A 12 kN actuator pulls on a 20 mm pin between two steel cheeks of a lifter's boom. The cheeks are 10 mm thick and 100 mm apart inside, but the actuator's eye in the middle is only 28 mm wide and needs 0.5 mm free at each side. One of these fills the gap on each side, so that the pin is held close to the eye. The boom's underside is 40 mm above the pin's axis. With 150 machines a year, 300 are needed.

Held by the cheeks alone, the pin would bend under 6 kN × 48 mm = 288 N·m, which is 367 MPa in a 20 mm pin. A boss that carries the pin's seat up to the eye removes most of that.

Its length follows from the gap: 50 − 14.5 = 35.5 mm. The outside is 36 mm. As a cantilever from the cheek it takes 6 kN × 35.5 mm = 213 N·m, or 51 MPa, and it stays 22 mm below the boom for welding.

It is turned from S355 bar with an undersized bore and welded to the cheek's inner face. Then the 20 mm hole is reamed in line through both cheeks and both bosses, because welding pulls them out of line. The ends have 0.6 mm chamfers. It is painted with the boom, the bore masked.

The model, in build123d:

```python
"""Long boss."""

from functools import cache
from build123d import *

Z = Vector(0, 0, 1)
BOOM_TUBE = 100
SMALL_PIN = 20
EYE_W = 28
LUG_IN = EYE_W / 2 + 0.5


def at(x, y, z, way=Z, across=None):
    """A place whose z axis points along way."""
    return Plane((x, y, z), x_dir=across, z_dir=way).location


UP_FROM = (Align.CENTER, Align.CENTER, Align.MIN)


def boss(d, length, start=(0, 0, 0), way=Z, mode=Mode.ADD):
    with Locations(at(*start, way)):
        Cylinder(d / 2, length, align=UP_FROM, mode=mode)


def bore(d, depth, start=(0, 0, 0), way=Z):
    boss(d, depth, start, way, Mode.SUBTRACT)


def through(d, way, *points):
    for p in points:
        bore(d, 2400, Vector(p) - way * 1200, way)


def break_ends(part, size):
    """A lead-in on each round edge of both end faces."""
    rims = part.edges().filter_by(GeomType.CIRCLE).group_by(Axis.Z)
    chamfer(rims[0] + rims[-1], size)


@cache
def make_eye_boss(span):
    """Welded inside a cheek, to bring the pin's seat up to an actuator's eye."""
    with BuildPart() as part:
        boss(36, span / 2 - LUG_IN)
        through(SMALL_PIN, Z, (0, 0, 0))
        break_ends(part, 0.6)
    return part.part


result = make_eye_boss(BOOM_TUBE)
```
